This leg carries one corner of a tall folding chair, indoors. It leans at 57° to the floor. Datum: the pivot axis, on the leg's centre line; x runs up the leg, y towards its upper side.

- Pivot and brace rivets, 6 mm: x 0 and 180.
- Footrest bolt, M8: x −180, shifting by about 1 mm.
- Stretcher, 19.9 mm round: x −325, reaching 17.5 mm into the inward face.
- Seat rail's mortise: 22.1 x 18 mm, 15.2 mm deep, corners 3 mm; mouth chamfered 2 mm, which clears the fillets at the tenon's root, and centred at x 387, y 4.6; it runs 12° towards −y.
- Through the rail, an M4 screw comes down along y 6.5 to x 369. A 4 mm hinge screw crosses the mortise 6.8 mm in, 2 mm inward of centre.
- Floor 418 mm below the pivot, met by a nail-on glide, 25 mm across, 7 mm high, domed to 30 mm radius.
- Load: 555 N up from the floor, 255 mm sideways from the pivot.
- 20,000 a year.

Bending at the pivot settles the section. 555 N x 255 mm is 142 N m, and a 44 x 22 mm leg with rounded edges and its rivet hole has about 6,900 mm³ there, so it sees 21 MPa. Beech breaks at about 105. The leg is planed, routed and drilled in a jig, with the grain along it.

Above x 260 the lower side tapers, to a 32 mm shoulder. This still leaves 5 and 9 mm of shoulder beside the tenon. The tenon is 17.9 x 22 x 15 mm, and its 3 mm rounded edges match the mortise.

The M4 screw needs something better than end grain to pull on, so an 8.2 mm cross hole takes a steel barrel nut below the shoulder. The stretcher's socket is 18 mm deep, which leaves room for glue and 4 mm of wood. The footrest hole is 10 mm, for the bolt's shift. The foot's bevel holds the glide 12° off the floor, which its dome allows.

The model, in FreeCAD:

```python
"""Front outer leg."""

import FreeCAD as App
import Part
from FreeCAD import Vector
from math import cos, radians, sin, tan

SEAT_Z = 768  # top of the seat rails
EDGE_R = 3
GLUE = 0.1  # play of glued tenons
LEG_ANGLE = 57
LEG_W, LEG_T = 44, 22
LEG_FOOT = 489  # pivot to foot
FOOT_BEVEL, TOE_R = 17, 8
TAPER_FROM, TAPER_R, SHOULDER_W = 260, 600, 32
OUTER_Y = 184  # middle of an outer leg
BRACE_AT, FOOTREST_AT, STRETCHER_AT = 180, -180, -325
STRETCHER_D = 20
STRETCHER_IN = 18
RAIL_X = 250
RAIL_SLOPE = 45
RAIL_H = 37.5
FLANK_DOWN = 9
TENON_AT = 20.5
TENON_W = 18
TENON_H = 15
TENON_R = 2
PIN_OUT = 1
PIN_BELOW = 14
PIN_L = 10
PIN_HOLE = 8.2
DRAW_L = 40
DRAW_HOLE = 4.5
DRAW_SEAT = 35
RIVET_HOLE = 6.2
ARM_X = 237
BASE_W = 34
HINGE_Y = 152
HINGE_T = 4
KNUCKLE_D = 9
LONG_LEAF = 47
LEAF_MARGIN = 6
SCREW_PITCH = 30
SCREW_PILOT = 2.8
RAIL_SCREW_L = 25
LEG_BOLT_HOLE = 10  # ISO 273 coarse, since the seat's pull takes up the rivets' play and brings the legs' holes closer together
GLIDE_H = 7
GLIDE_DOME = 30
NAIL_PILOT, NAIL_DEEP = 1.6, 16


def sind(a):
    return sin(radians(a))


def cosd(a):
    return cos(radians(a))


def tand(a):
    return tan(radians(a))


SOLE = Vector(FOOT_BEVEL / 2 - LEG_FOOT, (FOOT_BEVEL - LEG_W) / 2, 0)
GLIDE_TILT = LEG_ANGLE - 45
GLIDE_DROP = GLIDE_DOME - (GLIDE_DOME - GLIDE_H) * cosd(GLIDE_TILT)
PIVOT_Z = GLIDE_DROP - SOLE.x * sind(LEG_ANGLE) - SOLE.y * cosd(LEG_ANGLE)
LEG_AT = App.Placement(
    Vector(0, 0, PIVOT_Z),
    App.Rotation(Vector(1, 0, 0), 90) * App.Rotation(Vector(0, 0, 1), LEG_ANGLE),
)
RAIL_AT = App.Placement(Vector(RAIL_X, 0, SEAT_Z), App.Rotation())
KEEL = Vector((FLANK_DOWN - RAIL_H) / tand(RAIL_SLOPE), 0, -RAIL_H)  # the rail's lowest edge
FLANK = Vector(cosd(RAIL_SLOPE), 0, sind(RAIL_SLOPE))
ACROSS = Vector(-FLANK.z, 0, FLANK.x)
RAIL_UNDER = App.Placement(KEEL + ACROSS * TENON_AT, App.Rotation(Vector(0, 1, 0), ACROSS, FLANK, "ZXY"))
SHOULDER = LEG_AT.inverse() * RAIL_AT * RAIL_UNDER
PIN_AT = SHOULDER.multVec(Vector(0, -PIN_OUT, -PIN_BELOW))  # in the leg
PIN_DEEP = (LEG_T + PIN_L) / 2
DRAW_DEEP = DRAW_L + 6
TENON_PILOT = RAIL_SCREW_L + 3  # runs out into the draw screw's hole
HINGE_X = ARM_X + BASE_W / 2 + KNUCKLE_D / 2
HINGE_Z = SEAT_Z - FLANK_DOWN + (HINGE_X - RAIL_X) * tand(RAIL_SLOPE) - KNUCKLE_D / 2 / cosd(RAIL_SLOPE)
RAIL_LEAF = App.Placement(
    Vector(HINGE_X, 0, HINGE_Z),
    App.Rotation(FLANK * -1, Vector(0, 1, 0), ACROSS * -1, "ZXY"),
)


def leaf_holes(reach):
    """A leaf's screw holes, on its face."""
    return [
        App.Placement(Vector(reach - LEAF_MARGIN, k * SCREW_PITCH, HINGE_T - KNUCKLE_D / 2), App.Rotation())
        for k in (-1, 0, 1)
    ]


def hinge_screws(leaf, reach):
    """The screws of both hinges in one rail."""
    return [
        App.Placement(Vector(0, y, 0), App.Rotation()) * leaf * hole
        for y in (-HINGE_Y, HINGE_Y)
        for hole in leaf_holes(reach)
    ]


def tenon_pin(leg_y):
    """Where a hinge screw enters the tenon of the leg that stands at leg_y, in that leg."""
    leg = App.Placement(Vector(0, leg_y, 0), App.Rotation()) * LEG_AT
    return leg.inverse() * min(hinge_screws(RAIL_LEAF, LONG_LEAF), key=lambda screw: abs(screw.Base.y - leg_y))


def leg_outline():
    """The leg's corners: x, y and radius."""
    edge, cheek = LEG_W / 2, (TENON_W - GLUE) / 2
    inner = (edge - SHOULDER.Base.y) / SHOULDER.Rotation.multVec(Vector(0, 1, 0)).y
    top = [(inner - SHOULDER_W, 0, 0), (-cheek, 0, TENON_R), (-cheek, TENON_H, 0), (cheek, TENON_H, 0), (cheek, 0, TENON_R), (inner, 0, 0)]
    outline = [(-LEG_FOOT, edge, TOE_R), (-LEG_FOOT, FOOT_BEVEL - edge, 0), (FOOT_BEVEL - LEG_FOOT, -edge, 0), (TAPER_FROM, -edge, TAPER_R)]
    for across, up, r in top:
        point = SHOULDER.multVec(Vector(0, across, up))
        outline.append((point.x, point.y, r))
    return outline


leg_y = OUTER_Y
inside = 1
footrest = True

corners = leg_outline()
points = [Vector(x, y, -LEG_T / 2) for x, y, radius in corners]

leg = Part.Face(Part.makePolygon(points + points[:1])).extrude(Vector(0, 0, LEG_T))
for x, y, radius in corners:
    if radius:
        corner = Vector(x, y, 0)
        edge = min(leg.Edges, key=lambda e: e.CenterOfMass.distanceToPoint(corner))
        leg = leg.makeFillet(radius, [edge])
rims = [e for e in leg.Edges if abs(abs(e.CenterOfMass.z) - LEG_T / 2) < 1e-5]
leg = leg.makeFillet(EDGE_R, rims)

for x in (0, BRACE_AT):
    leg = leg.cut(Part.makeCylinder(RIVET_HOLE / 2, LEG_T, Vector(x, 0, -LEG_T / 2)))
if footrest:
    leg = leg.cut(Part.makeCylinder(LEG_BOLT_HOLE / 2, LEG_T, Vector(FOOTREST_AT, 0, -LEG_T / 2)))
leg = leg.cut(
    Part.makeCylinder(
        STRETCHER_D / 2, STRETCHER_IN, Vector(STRETCHER_AT, 0, inside * LEG_T / 2), Vector(0, 0, -inside)
    )
)
leg = leg.cut(
    Part.makeCylinder(
        PIN_HOLE / 2, PIN_DEEP, Vector(PIN_AT.x, PIN_AT.y, -inside * LEG_T / 2), Vector(0, 0, inside)
    )
)
leg = leg.cut(
    Part.makeCylinder(DRAW_HOLE / 2, DRAW_DEEP, PIN_AT + Vector(DRAW_SEAT, 0, 0), Vector(-1, 0, 0))
)
pin = tenon_pin(inside * leg_y)
leg = leg.cut(
    Part.makeCylinder(SCREW_PILOT / 2, TENON_PILOT, pin.Base, pin.Rotation.multVec(Vector(0, 0, -1)))
)
leg = leg.cut(Part.makeCylinder(NAIL_PILOT / 2, NAIL_DEEP, SOLE, Vector(1, 1, 0)))

result = leg
Part.show(result)
```
